Six brackets hold a drone's two light side shells to its deck, so 900 are made a year, all alike. Each reaches from the underside of a 2 mm deck, which ends 165 mm from the centre line and has a 4.5 mm hole at 156 mm for a screw from above, to the upright inner face of a plastic panel at 247.9 mm, which extends at least 36 mm above the deck's underside. An arm tube passes 8 mm below the deck; each bracket bears about 10 N at a hard touchdown, and can get wet.

The gap from deck edge to panel is 83 mm, and the load is small, so a bent strip is enough: 5052-H32, 1.5 mm thick and 40 mm wide, laser-cut with one bend.

The long foot lies flat under the deck and overlaps it by 18 mm. The upright turns up, away from the arm tube, and offers about 24 × 40 mm of flat for adhesive; a screw there would show on the panel.

The weakest section is at the deck screw: 10 N × 92 mm = 920 N mm, over 13 mm³ beside the hole, gives 71 MPa. 5052-H32 yields near 190.

A clinch nut is pressed into the foot, in a 5.4 mm hole. Once the shells are on, nobody can hold a loose nut there, and the M4 screw goes in from above.

CAD program (CadQuery, mm):

```python
"""Shell bracket. The face that is bonded to the flank lies at x = 0, the one under the deck at z = 0."""

import cadquery as cq

CLINCH = {3: 4.2, 4: 5.4}
FLANK_X = 252
SHELL_WALL = 2.1
FLANK_T = 2
FLANK_PANEL_X = FLANK_X - SHELL_WALL - FLANK_T
BRACKET_W = 40
BRACKET_T = 1.5
BRACKET_H = 26
BRACKET_START = 147
BRACKET_SCREW = 156
SHEET_R = 1.5

bracket = (
    cq.Workplane("XZ")
    .polyline([
        (BRACKET_START - FLANK_PANEL_X, -BRACKET_T),
        (0, -BRACKET_T),
        (0, BRACKET_H),
        (-BRACKET_T, BRACKET_H),
        (-BRACKET_T, 0),
        (BRACKET_START - FLANK_PANEL_X, 0),
    ])
    .close()
    .extrude(BRACKET_W / 2, both=True)
    .edges(cq.selectors.NearestToPointSelector((-BRACKET_T, 0, 0)))
    .fillet(SHEET_R)
    .edges(cq.selectors.NearestToPointSelector((0, 0, -BRACKET_T)))
    .fillet(SHEET_R + BRACKET_T)
    .copyWorkplane(cq.Workplane("XY"))
    .pushPoints([(BRACKET_SCREW - FLANK_PANEL_X, 0)])
    .hole(CLINCH[4], BRACKET_T)
)

result = bracket
```
